This wheel takes the second reduction of a servo, 57 to 13, and turns on a pin directly above the motor. Heights are from the motor's mounting face. It is driven at 14.0 mm centres by a pinion of 13 teeth, module 0.4, 20 degrees, shift +0.3, whose teeth reach from 4.2 to 7.2 mm. It carries a 12-tooth steel pinion of module 0.5, shift +0.3, by a toothed spigot 6.4 mm across that lies between 10.3 and 12.9 mm. On its own axis stand a fixed hood, 9.4 mm across up to 7.0 mm, and a 5.8 mm boss up to 10.1 mm. On the driving pinion's axis, a 23.9 mm wheel ends at 4.2 mm, a 9.4 mm pinion starts at 7.3 mm and a 22.7 mm wheel starts at 13.3 mm. Stall torque is 0.5 N m, greased; 10,000 a year.

The teeth must mesh low while the spigot sits high, with a fixed hood between. So the wheel is shaped like a hat: a toothed brim, a tube round the hood and a web on top.

The brim is 2.0 mm thick, from 4.7 to 6.7 mm. That is 0.5 mm above the wheel below and 0.6 mm under the pinion above. Its 57 teeth have a shift of -0.3, which cancels the driver's and keeps the centres at 14.0 mm.

The tube is 13.0 mm outside and 10.2 mm inside, 0.4 mm a side clear of the hood. The web is 2.6 mm thick and takes the whole spigot in a broached, toothed socket. Its underside clears the boss by 0.2 mm.

At stall the teeth carry 0.5 / 0.0114 = 44 N, or 22 N per millimetre, which I give to 7075-T6 with hard anodising. It is turned from bar, hobbed and broached.

The model, in build123d:

```python
"""Second wheel. Hat-shaped, so that its rim comes down round the fixed hood.

Z = 0 is the underside of the brim, 4.7 mm above the motor's mounting face; the web is on top.
"""

from collections import namedtuple
from math import acos, cos, degrees, pi, radians, sin, tan
from build123d import *

PRESSURE_ANGLE, BACKLASH, ROOT_ROUND = 20, 0.03, 0.5
Gear = namedtuple("Gear", "module teeth shift angle", defaults=[PRESSURE_ANGLE])
WHEEL_2 = Gear(0.4, 57, -0.3)
PINION_2 = Gear(0.5, 12, 0.3)
Spigot = namedtuple("Spigot", "d bore")
SPIGOT_2 = Spigot(6.4, 5.5)
PRESS, FLANK_PLAY = 0.02, 0.02  # the grip on the tips carries twice the stall torque, yet leaves the pinion's bore free on its shaft
LEAD_IN, EDGE_BREAK = 0.3, 0.15
DECK_T, END_PLAY = 2.0, 0.1
BUSH_FLANGE_T = 0.5
WHEEL_1_T, PINION_1_T = 1.6, 3.0
WHEEL_2_T, HAT_WEB_T, HAT_D, HAT_BORE_D, PINION_2_T = 2.0, 2.6, 13.0, 10.2, 3.0
WHEEL_3_T, PINION_3_T = 2.6, 6.0
GEAR_1_Z = DECK_T + BUSH_FLANGE_T + END_PLAY
GEAR_3_Z = GEAR_1_Z + WHEEL_1_T + PINION_1_T + END_PLAY
GEAR_TOP = GEAR_3_Z + PINION_3_T + WHEEL_3_T
WHEEL_2_Z = GEAR_1_Z + WHEEL_1_T + (PINION_1_T - WHEEL_2_T) / 2
HAT_H = GEAR_TOP - PINION_2_T - WHEEL_2_Z


def section(points):
    """Half section of a turned piece, from (diameter, height) points."""
    with BuildSketch(Plane.XZ) as sketch:
        Polygon(*[(d / 2, z) for d, z in points], align=None)
    return sketch.sketch


def tip_d(gear):
    return round(gear.module * (gear.teeth + 2 + 2 * gear.shift), 2)


def root_d(gear):
    return gear.module * (gear.teeth - 2.5 + 2 * gear.shift)


def flank(gear, low_d, high_d, thinning, count=3):
    """(radius, degrees from the tooth's middle) up one flank; below the base circle it is radial."""
    alpha = radians(gear.angle)
    pitch_r = gear.module * gear.teeth / 2
    base_r = pitch_r * cos(alpha)
    thickness = gear.module * (pi / 2 + 2 * gear.shift * tan(alpha)) - thinning

    def half_angle(r):
        roll = acos(min(base_r / r, 1))
        return degrees(thickness / (2 * pitch_r) + tan(alpha) - alpha - tan(roll) + roll)

    start = max(low_d / 2, base_r)
    radii = [low_d / 2] * (start > low_d / 2) + [start + (high_d / 2 - start) * k / (count - 1) for k in range(count)]
    return [(r, half_angle(r)) for r in radii]


def polar(r, angle):
    return r * cos(radians(angle)), r * sin(radians(angle))


def toothed(gear, thinning, root, foot, tip, crest=0.0):
    """Teeth round Z, one of them on +X. The flanks run from the diameter foot to tip, less a rounded crest, and the gaps are rounded down to root."""
    side, pitch = flank(gear, foot, tip - 2 * crest, thinning), 360 / gear.teeth
    edges = []
    for k in range(gear.teeth):
        rising, falling = ([Vector(polar(r, k * pitch + way * a)) for r, a in side] for way in (-1, 1))
        for points in (rising, falling):
            edges += [Edge.make_line(*points[:2])] * (len(points) == 4) + [Edge.make_three_point_arc(*points[-3:])]
        edges.append(Edge.make_three_point_arc(rising[-1], polar(tip / 2, k * pitch), falling[-1]))
        edges.append(Edge.make_three_point_arc(falling[0], polar(root / 2, (k + 0.5) * pitch), polar(foot / 2, (k + 1) * pitch - side[0][1])))
    return Face(Wire(edges))


def socket(pinion, spigot):
    """The broached bore that takes a pinion's spigot."""
    return toothed(pinion, BACKLASH - 2 * FLANK_PLAY, spigot.bore, spigot.bore, spigot.d - PRESS)


def cut_teeth(gear, height):
    """The room that the hob leaves standing."""
    outline = toothed(gear, BACKLASH, root_d(gear), root_d(gear) + ROOT_ROUND * gear.module, tip_d(gear) + 0.1)
    with BuildPart() as teeth:
        extrude(Plane.XY.offset(-1) * outline, amount=height + 2, dir=(0, 0, 1))
    return teeth.part


def bore_profile(d, height, mouth=None):
    """A through bore from the top down, broken at both ends; mouth: a wider lead-in at the top."""
    mouth = mouth or d + 2 * EDGE_BREAK
    return [(mouth, height), (d, height - (mouth - d) / 2), (d, EDGE_BREAK), (d + 2 * EDGE_BREAK, 0)]


def socket_profile(spigot, height):
    return bore_profile(spigot.bore, height, spigot.d + 0.2)


def rim_profile(d, height):
    return [(d - 2 * EDGE_BREAK, 0), (d, EDGE_BREAK), (d, height - EDGE_BREAK), (d - 2 * EDGE_BREAK, height)]


Blank = namedtuple("Blank", "outside inside")
WHEEL_2_BLANK = Blank(
    rim_profile(tip_d(WHEEL_2), WHEEL_2_T) + [(HAT_D, WHEEL_2_T), (HAT_D, HAT_H - LEAD_IN), (HAT_D - 2 * LEAD_IN, HAT_H)],
    socket_profile(SPIGOT_2, HAT_H)[:2] + [(SPIGOT_2.bore, HAT_H - HAT_WEB_T), (HAT_BORE_D, HAT_H - HAT_WEB_T), (HAT_BORE_D, LEAD_IN), (HAT_BORE_D + 2 * LEAD_IN, 0)])


def turned(blank):
    with BuildPart() as piece:
        revolve(section(blank.outside + blank.inside), Axis.Z)
    return piece.part


blank = WHEEL_2_BLANK
gear = WHEEL_2
pinion = PINION_2
spigot = SPIGOT_2

height = blank.outside[-1][1]
with BuildPart() as piece:
    add(turned(blank))
    add(cut_teeth(gear, height), mode=Mode.INTERSECT)
    if pinion:
        extrude(socket(pinion, spigot), amount=height, dir=(0, 0, 1), mode=Mode.SUBTRACT)

result = piece.part
```
